This plate fixes a solar-rail hook to a roof rafter, under the tiles. Datum: the middle of its downhill edge, on the underside.

- Rafter: softwood, 60 to 100 mm wide, running uphill. Its middle may lie up to 70 mm to either side of the datum.
- Screws: two or three, 8 mm, heads up to 22 mm.
- Arm: a stainless 304 bar stands on top. Its 40 x 8 mm foot covers 5 to 13 mm uphill of the datum and 20 mm to each side. Keep 4.5 mm free round it for a permanent joint.
- Load at the foot: 1.2 kN down and 0.31 kN downhill, with 77 N m tipping it downhill; or 1.2 kN up, with 38 N m tipping it uphill.
- Room: 200 mm across, 100 mm uphill.
- Mass: 0.6 kg at most.
- Outdoors for 25 years without upkeep.
- 50,000 a year.

The arm's place is given and the rafter's is not, so the plate needs a spread of holes. Two rows, 30 and 68 mm from the downhill edge, hold seven and six holes of 9 mm. Gaps within a row are 30 mm at most, so each row always has a hole within 15 mm of the rafter's middle. The rows are staggered to keep screws off one line of grain. At 30 mm, the near screw heads clear the joint.

With the rafter 70 mm to one side, the foot twists the plate by 77 + 1.2 x 31, about 115 N m. Through a hole, 5 mm of thickness gives 195 MPa of shear; 4 mm would give 304. Stainless 304 in 1/8 hard temper stands 219, though it yields slightly beside the weld to the arm. A 6 mm plate would weigh 0.64 kg, over the limit.

The 180 x 80 mm rectangle is pierced and cropped from strip of its own width.

CAD program (OpenSCAD, mm):

```openscad
// Rafter plate. Flat plate with two rows of screw holes; origin in the middle of its underside.

$fn = 96;

PLATE_LENGTH = 180;
PLATE_WIDTH = 80;
PLATE_THICKNESS = 5;
HOLE_D = 9;  // ISO 273 medium clearance for 8 mm wafer-head wood screws (EN 14592)
// from the arm's edge
NEAR_ROW = 30;
FAR_ROW = 68;
NEAR_HOLES = [-80, -60, -30, 0, 30, 60, 80];  // from the middle
FAR_HOLES = [-70, -45, -15, 15, 45, 70];  // staggered, so that no two screws share a line of grain

eps = 0.01;

module hole_row(row, places) {
    for (y = places)
        translate([row - PLATE_WIDTH / 2, y, -eps])
            cylinder(d = HOLE_D, h = PLATE_THICKNESS + 2 * eps);
}

difference() {
    translate([-PLATE_WIDTH / 2, -PLATE_LENGTH / 2, 0])
        cube([PLATE_WIDTH, PLATE_LENGTH, PLATE_THICKNESS]);
    hole_row(NEAR_ROW, NEAR_HOLES);
    hole_row(FAR_ROW, FAR_HOLES);
}
```
